- Holds the motor of a robot's elbow joint in line with its gear, and mounts both in the elbow housing.
- Datum: the housing's shoulder, z = 0, z toward the gear.
- Housing: bore 92 mm behind the shoulder; twelve M4 screws on 110 mm, first at 15°; 3 mm dowel there at 90°. This joint must be watertight.
- Gear: 118 mm outside, bore 82 mm, seats at z = 6; held for assembly by two M3 screws on 110 mm, at 0° and 180°.
- Front bearing: 47 mm outside, z = -4 to 3, bonded. Shaft seal: 41 mm outside, z = 5 to 9.
- Stator: 76 mm outside, z = -34 to -6, bonded.
- Rear cap: seats at z = -41 and enters the 76 mm bore; three M3 screws on 84 mm, first at 60°.
- Load: 288 Nm from the gear in a hard stop, when the brake drops (1.8 Nm x 160).
- 1,000 a year.

Gear, bearing and stator must share one axis, or the motor's air gap becomes uneven. I turn the case from a 6061-T6 billet and cut pilot, stator seat and bearing seat in one chucking. The brim that centres the gear is on the other side, so it is cut in a second chucking, with the pilot trued to 0.02 mm run-out. Aluminium also leads the motor's heat to the housing.

The 118 mm flange is 6 mm thick and is clamped between gear and housing. The twelve long screws pass through it, so the gear's torque goes straight to the housing: 288 / (0.055 x 12) = 436 N a screw. A brim 3 mm high centres the gear.

Behind the flange only the first 8 mm fit the housing's bore closely; the rest is 91 mm across and slides in freely. An O-ring groove lies in the close part. The twelve screws lie outside the ring, and their threads open into the housing's hollow, so they go in with threadlocker, which seals them too.

Shoulders stop the stator and the bearing while their adhesive sets. A 2 mm web parts the bearing from the shaft seal. The rear wall is 7.5 mm thick, enough for the cap's M3 threads.

CAD program (FreeCAD, mm):

```python
"""Medium motor case."""

import math
import FreeCAD as App
import Part
from FreeCAD import Vector

PLAY = 0.04
LEAD_IN = 0.5
GROOVE_WIDTH = 2.65
GROOVE_DEPTH = 1.6
DOWEL = 3

# Z points to the output; z = 0 is the housing's shoulder.
gear_d = 118
flex_d = 82
mount_pcd = 110
flange_t = 6
case_d = 92
stator_d = 76
stator_l = 28
shaft_d = 35

MOUNT_SCREWS = 12
BEARING_RISE, BEARING_WIDTH = 12, 7  # 6805 and 6807: outside less bore, and width
SEAL_RISE, SEAL_WIDTH = 6, 4  # the shaft seal's outside less the bearings' bore, and its width
BRIM = 3

# Levels along the axis
front = flange_t + BRIM
bearing = front - SEAL_WIDTH - 2
stator = bearing - BEARING_WIDTH - 2
case_end = stator - stator_l - 7


def polar(radius, degrees):
    a = math.radians(degrees)
    return radius * math.cos(a), radius * math.sin(a)


def circle_of(pcd, count, first=0):
    return [polar(pcd / 2, first + 360 * k / count) for k in range(count)]


def half_section(points):
    """Half section of a round piece from corners (radius, z). A third value is a chamfer there."""
    corners = [Vector(p[0], 0, p[1]) for p in points]
    outline = []
    for i, p in enumerate(points):
        corner = corners[i]
        if len(p) == 3:
            for other in (corners[i - 1], corners[(i + 1) % len(corners)]):
                outline.append(corner + (other - corner).normalize() * p[2])
        else:
            outline.append(corner)
    return Part.Face(Part.makePolygon(outline + [outline[0]]))


def turned(points):
    """A solid of revolution about Z."""
    return half_section(points).revolve(Vector(0, 0, 0), Vector(0, 0, 1), 360)


def flange_holes(points, d):
    """Cylinders that go right through the flange."""
    return [Part.makeCylinder(d / 2, flange_t + 2, Vector(x, y, -1)) for x, y in points]


def tapped(points, d, depth, pitch, z):
    """Threaded holes with their pilot holes, going up from z."""
    r, drill = d / 2, (d - pitch) / 2
    end = depth + 2 * pitch
    tool = turned([(0, 0), (0, end + drill * math.tan(math.radians(20))), (drill, end), (drill, depth), (r, depth), (r, 0)])
    return [tool.translated(Vector(x, y, z)) for x, y in points]


pilot = (case_d - 2 * PLAY) / 2  # pilots over 90 take twice the play
spigot = (flex_d - PLAY) / 2
wall = case_d / 2 - 0.5
seal_r = (shaft_d + SEAL_RISE) / 2
bearing_r = (shaft_d + BEARING_RISE + 0.02) / 2  # H7
web = shaft_d / 2 + 2.5
stator_r = stator_d / 2

case = turned([
    (seal_r, front, LEAD_IN), (spigot, front, LEAD_IN), (spigot, flange_t), (gear_d / 2, flange_t, 0.3), (gear_d / 2, 0, 0.3),
    (pilot, 0), (pilot, -8), (wall, -9.5), (wall, case_end, 0.3), (stator_r, case_end, LEAD_IN), (stator_r, stator), (stator_r - 2, stator),
    (stator_r - 2, bearing - BEARING_WIDTH), (bearing_r, bearing - BEARING_WIDTH, LEAD_IN), (bearing_r, bearing), (web, bearing),
    (web, front - SEAL_WIDTH), (seal_r, front - SEAL_WIDTH)])

groove = Part.makeCylinder(case_d / 2 + 1, GROOVE_WIDTH, Vector(0, 0, -6)).cut(
    Part.makeCylinder(case_d / 2 - GROOVE_DEPTH, GROOVE_WIDTH + 2, Vector(0, 0, -7)))

cuts = [groove]
cuts += flange_holes(circle_of(mount_pcd, MOUNT_SCREWS, 180 / MOUNT_SCREWS), 4.5)  # clearance for M4
cuts += flange_holes(circle_of(mount_pcd, 2), 3)  # M3
cuts += flange_holes([polar(mount_pcd / 2, 90)], DOWEL)
cuts += tapped(circle_of((case_d + stator_d) / 2, 3, 60), 3, 7, 0.5, case_end)

result = case.cut(cuts)
Part.show(result)
```
